Please design the stand for an outdoor floodlight, 3,000 a year. It stands on four 9.5 mm rubber feet with M4 screws, or hangs from a truss.

The head weighs under 5 kg and turns on 8 mm journals, between rubber pads whose pressed outer faces are 231 mm apart. With the light level, it reaches 38 mm in front of the tilt axis and 96 behind, and sweeps a 128 mm radius. Its sockets face back, 60 mm behind the axis; aimed straight up, they need 100 mm for plugs.

On each side an M6 clamp bolt with a 22 mm washer sits 17.5 mm behind the axis. It must be free from 20 degrees below level to 150 up and over, then stop.

From the base's centre, along the axis: an M12 clamp at 0; truss receptacles at ±56 mm, with 16 mm openings and M3 screws 15 mm to either side, flush below. Around the centre, at 25 mm radius: two opposite 11 mm keyholes with 6.5 mm slots. Worst load: 100 N sideways at the axis, hung by the M12.

One strip with two upright arms does the whole job, so the yoke is laser cut from 2.5 mm S355, bent twice at 2.5 mm radius and powder coated.

The sideways push sets the thickness. Each half of the base takes 50 N x 171.5 mm = 8,575 N mm from it, and 25 N x 95 mm = 2,375 from the head's weight. About 50 mm of width is left beside a keyhole slot, which gives 210 MPa on average; the yield is 355.

The axis stands 171.5 mm above the base, which leaves 112 mm for plugs. It lies 27.5 mm forward of the middle, so that the level head is centred over the 122 mm base.

A curved slot 6.5 mm wide guides each clamp bolt, and its ends stop the head at 29 degrees below level and 158 up and over. The pivot holes are 8.4 mm, for free turning after coating. The feet screw into M4 threads near the corners, at ±103.5 and ±50 mm. The receptacles' screw holes are countersunk from below.

The model, in CadQuery:

```python
"""Yoke. The origin is on the floor under the base's centre; x runs along the tilt axis, -y is the front and z is up."""

import math

import cadquery as cq

PAD_SEAT = 112
SHEET, BEND_R, FOOT_H = 2.5, 2.5, 9.5
PAD = 4
PAD_SQUEEZE = 0.5
ARM_IN = PAD_SEAT + PAD - PAD_SQUEEZE
BASE_TOP = FOOT_H + SHEET
BASE_HALF, WAIST, WAIST_END = 61, 39, 76
PIVOT_Y, PIVOT_Z = -27.5, 183.5
BUSH_D = 8
SLOT_R, SLOT_W, TILT_DOWN, TILT_UP = 17.5, 6.5, -28, 157
OVAL, OVALS = (11, 15.5), [(-16, 29.5), (9, 29.5), (34, 29.5), (-5, 57), (21, 57), (7.5, 80)]
EYE, EYES = 5, [(-16.5, 57), (47, 57)]
CLAMP_HOLE = 13                             # M12 truss clamp
KEYHOLE, KEYHOLE_R, KEYHOLE_SLOT, KEYHOLE_FROM, KEYHOLE_ARC = 11, 25, 6.5, 160, 68
FEET = [(i * 103.5, j * 50) for i in (-1, 1) for j in (-1, 1)]
LOCKS = [(-56, 0), (56, 0)]
LOCK_SCREW = 15
LOCK_HOLE = 16
LOCK_SCREWS = [(x, y + j * LOCK_SCREW) for x, y in LOCKS for j in (-1, 1)]
LOCK_DRILL, LOCK_SINK = 3.4, 6.72           # ISO 10642 M3, flush where the truss bracket lies


def arc_slot(plane, center, radius, width, start, end):
    """A sheet-thick cutter for a round-ended slot along an arc, its angles in degrees."""
    def at(r, angle):
        a = math.radians(angle)
        return center[0] + r * math.cos(a), center[1] + r * math.sin(a)

    inner, outer, middle = radius - width / 2, radius + width / 2, (start + end) / 2
    return (
        plane.moveTo(*at(outer, start))
        .threePointArc(at(outer, middle), at(outer, end))
        .tangentArcPoint(at(inner, end), relative=False)
        .threePointArc(at(inner, middle), at(inner, start))
        .tangentArcPoint(at(outer, start), relative=False)
        .close()
        .extrude(SHEET)
    )


def yoke_arm():
    """One arm above its bend; x of the sketch is the product's y, and y the height."""
    root = BASE_TOP + BEND_R
    arm = (
        cq.Workplane("YZ", origin=(ARM_IN, 0, 0))
        .moveTo(-BASE_HALF, root)
        .lineTo(-BASE_HALF, 19)
        .threePointArc((-37.5, 35.5), (-22, 57))
        .threePointArc((-14.5, 94.5), (-32.5, 150.5))
        .lineTo(-45, 163)
        .threePointArc((-50.5, 171), (-52, 180))
        .threePointArc((-48.5, 185.5), (-41, 188.5))
        .threePointArc((-33, 190.5), (-26.5, 195))
        .threePointArc((-21, 198.5), (-14, 200.5))
        .threePointArc((-9, 199), (-6, 194))
        .threePointArc((19, 123), (53.5, 56.5))
        .threePointArc((54.5, 53), (54, 50))
        .threePointArc((54, 37.5), (BASE_HALF, 26.5))
        .lineTo(BASE_HALF, root)
        .close()
        .pushPoints(OVALS).ellipse(OVAL[0] / 2, OVAL[1] / 2)
        .pushPoints(EYES).circle(EYE / 2)
        .pushPoints([(PIVOT_Y, PIVOT_Z)]).circle(BUSH_D / 2 + 0.2)
        .extrude(SHEET)
    )
    plane = cq.Workplane("YZ", origin=(ARM_IN, 0, 0))
    return arm.cut(arc_slot(plane, (PIVOT_Y, PIVOT_Z), SLOT_R, SLOT_W, -TILT_UP, -TILT_DOWN))


def yoke_bend():
    """The quarter bend between the base and one arm."""
    x, z = ARM_IN - BEND_R, BASE_TOP + BEND_R
    outer = BEND_R + SHEET
    s = math.sqrt(0.5)
    return (
        cq.Workplane("XZ")
        .moveTo(x, z - outer)
        .threePointArc((x + outer * s, z - outer * s), (x + outer, z))
        .lineTo(x + BEND_R, z)
        .threePointArc((x + BEND_R * s, z - BEND_R * s), (x, z - BEND_R))
        .close()
        .extrude(BASE_HALF, both=True)
    )


def yoke_base():
    """The base between its bends, before the screws' holes are drilled."""
    end = ARM_IN - BEND_R
    base = (
        cq.Workplane("XY", origin=(0, 0, FOOT_H))
        .moveTo(-end, -BASE_HALF)
        .lineTo(-WAIST_END, -BASE_HALF)
        .threePointArc((0, -WAIST), (WAIST_END, -BASE_HALF))
        .lineTo(end, -BASE_HALF)
        .lineTo(end, BASE_HALF)
        .lineTo(WAIST_END, BASE_HALF)
        .threePointArc((0, WAIST), (-WAIST_END, BASE_HALF))
        .lineTo(-end, BASE_HALF)
        .close()
        .pushPoints([(0, 0)]).circle(CLAMP_HOLE / 2)
        .pushPoints(LOCKS).circle(LOCK_HOLE / 2)    # for the quarter-turn studs
        .extrude(SHEET)
    )
    keyholes = (
        cq.Workplane("XY", origin=(0, 0, FOOT_H))
        .polarArray(KEYHOLE_R, KEYHOLE_FROM, 360, 2)
        .circle(KEYHOLE / 2)
        .extrude(SHEET)
    )
    base = base.cut(keyholes)
    for start in (KEYHOLE_FROM, KEYHOLE_FROM + 180):
        plane = cq.Workplane("XY", origin=(0, 0, FOOT_H))
        base = base.cut(arc_slot(plane, (0, 0), KEYHOLE_R, KEYHOLE_SLOT, start, start + KEYHOLE_ARC))
    return base


side = yoke_arm().union(yoke_bend())
yoke = yoke_base().union(side).union(side.mirror("YZ"))
yoke = (
    yoke.faces("<Z").workplane(origin=(0, 0, 0))
    .pushPoints(FEET).hole(4)               # tapped M4
    .pushPoints(LOCK_SCREWS).cskHole(LOCK_DRILL, LOCK_SINK, 90)
)

result = yoke
```
